In a tabletop scissor lift, each fixed lower pivot is a 5 mm pin that passes through an outer support, a swinging arm and this part, which holds the pin's inner end. The pin's axis lies 10 mm above the base plate, whose top may be recessed by 1 mm. The arm's near face is 0.3 mm from this part's face. Behind the part, there are 7.9 mm up to the lift's middle plane if it is 5 mm thick; the pin's end, with a 9 mm clip that bears on this part, takes the first 2.9 mm of them. When someone leans on the lift, the pin pushes it with 35 N along the plate, away from the sliding feet; on the side toward those feet the plate is free for 40 mm. Two a year are needed, for dry indoor use.

A push of 35 N at 10 mm height tries to tip the lug over its front edge, so what matters is the foot. It is 24 mm long and runs back from the front edge, against the push. The 350 N mm then pull up on its far end with about 15 N; a foot only as long as the 10 mm lug would see 35 N.

The foot goes 1 mm into the plate and is glued; 2 mm of it stand above. The upright is 10 mm wide and 5 mm thick, rounded about the pin. The weakest section is the foot beside it: 15 N × 14 mm = 210 N mm on a modulus of 7.5 mm³, or 28 MPa, if the glue held only at the far end.

It is PLA, printed lying on its side, so the layers run through upright and foot together and the load doesn't peel them. The pin's hole is drilled to 5.2 mm and chamfered by 0.4 mm.

The part in CadQuery (millimetres):

```python
"""Inner lug, drawn as printed, on its side.

The origin is on the pin's axis, in one side face. +y points up from the plate, whose top is at y = -10; -x points toward the sliding feet.
"""

import cadquery as cq

LEAD_IN = 0.4  # chamfer of the pin hole's rims
PIN_HOLE = 5.2  # drilled, for the 5 mm pin
POCKET = 1  # depth of the foot's seat in the plate
RAIL_STAND = 10
RAIL_T = 5
LUG_R = 5
RAIL_FOOT = 2  # height of the foot above the plate
LUG_FOOT = 24  # length of the inner lug's foot


lug = (
    cq.Workplane("XY")
    .moveTo(LUG_R, 0)
    .lineTo(LUG_R, -RAIL_STAND - POCKET)
    .lineTo(LUG_R - LUG_FOOT, -RAIL_STAND - POCKET)
    .lineTo(LUG_R - LUG_FOOT, -RAIL_STAND + RAIL_FOOT)
    .lineTo(-LUG_R, -RAIL_STAND + RAIL_FOOT)
    .lineTo(-LUG_R, 0)
    .threePointArc((0, LUG_R), (LUG_R, 0))
    .close()
    .moveTo(0, 0)
    .circle(PIN_HOLE / 2)
    .extrude(RAIL_T)
    .edges(cq.selectors.RadiusNthSelector(0))
    .chamfer(LEAD_IN)
)

result = lug
```
